This piece joins a marking machine's upright column to its slotted table. Datum: the column's axis, x right, y back.
- Below: M8 T-slot nuts at (±68, ±40), whose button-head screws are 14 mm across. The underside must lie flat on the table.
- Above: an octagonal column with corners at (±36, ±55) and (±67, ±26), held by M8 screws at (±35, −46), (±56, −24) and (±35, 46).
- Two 16 mm guide rods at (±36, 0) stand 6 mm into it, and it sets their spacing.
- On the axis, a bush of 14 mm outside, 10 long, steadies a 10 mm screw end.
- A stop post with an M5 stud, 7 long, at (22, −27).
- Worst load: 250 N down, 256 mm left of the axis and 143 mm in front.
- 1,000 a year.

The load tips the column with 64 N m sideways and 36 N m forwards. Across bolts 136 and 80 mm apart, that adds at most 235 + 223 = 458 N to one M8, which is little.

A 12 mm steel plate, 154 x 110 mm, is laser-cut and then bored. The thickness comes from what it must hold: 14 x 8.3 mm counterbores sink the column's screw heads below the underside and leave 3.7 mm under them, and the bush needs its full 10 mm.

The rod seats and the bush's bore are all cut from above, so their spacing doesn't depend on turning the plate over. The table screws stand beside the column's cut corners. From a screw's axis to the column's face is 10.9 mm, so its head clears by 3.9 mm.

Powder coat covers it, with the seats masked.

The model, in CadQuery:

```python
"""Column flange."""

import cadquery as cq

pitches = {2: 0.4, 3: 0.5, 4: 0.7, 5: 0.8, 6: 1, 8: 1.25}
clear = {2: 2.4, 3: 3.4, 4: 4.5, 5: 5.5, 6: 6.6, 8: 9}
lead_in = 0.5
slot_pitch = 40
port_m = 8
column_ports = [(s * x, y) for s in (1, -1) for x, y in ((35, -46), (56, -24), (35, 46))]
flange_t, flange_size, flange_r, flange_sink = 12, (154, 110), 8, (14, 8.3)
flange_bolts = [(x, y) for x in (-68, 68) for y in (-slot_pitch, slot_pitch)]
rod_d, rod_x, rod_seat = 16, 36, 6
journal_d = 10
foot_bush_d, foot_bush_l = 14, 10
bar_x = 22
stop_at = (bar_x, -27)
stop_stud = 7


def pilot_depth(m, depth):
    return depth + 2 * pitches[m]


def tapped(body, spots, m, depth):
    """A blind thread, with the tap drill's hole under it."""
    body = body.pushPoints(spots).hole(m, depth)
    return body.pushPoints(spots).hole(m - pitches[m], pilot_depth(m, depth))


rod_spots = [(-rod_x, 0), (rod_x, 0)]

flange = (
    cq.Workplane("XY")
    .box(*flange_size, flange_t, centered=(True, True, False))
    .edges("|Z")
    .fillet(flange_r)
    .faces(">Z")
    .workplane(origin=(0, 0, flange_t))
    .pushPoints(rod_spots)
    .hole(rod_d, rod_seat)
    .pushPoints([(0, 0)])
    .hole(foot_bush_d, foot_bush_l)
    .faces(">Z")
    .edges("%CIRCLE")
    .filter(lambda e: e.IsClosed())
    .chamfer(lead_in)
    .pushPoints([(0, 0)])
    .hole(journal_d + 1)
    .pushPoints(flange_bolts)
    .hole(clear[8])
    .pushPoints(column_ports)
    .hole(clear[port_m])
)
flange = tapped(flange, [stop_at], 5, stop_stud + 1.5)

sink_d, sink_depth = flange_sink
sinks = cq.Workplane("XY").pushPoints(column_ports).circle(sink_d / 2).extrude(sink_depth)

result = flange.cut(sinks)
```
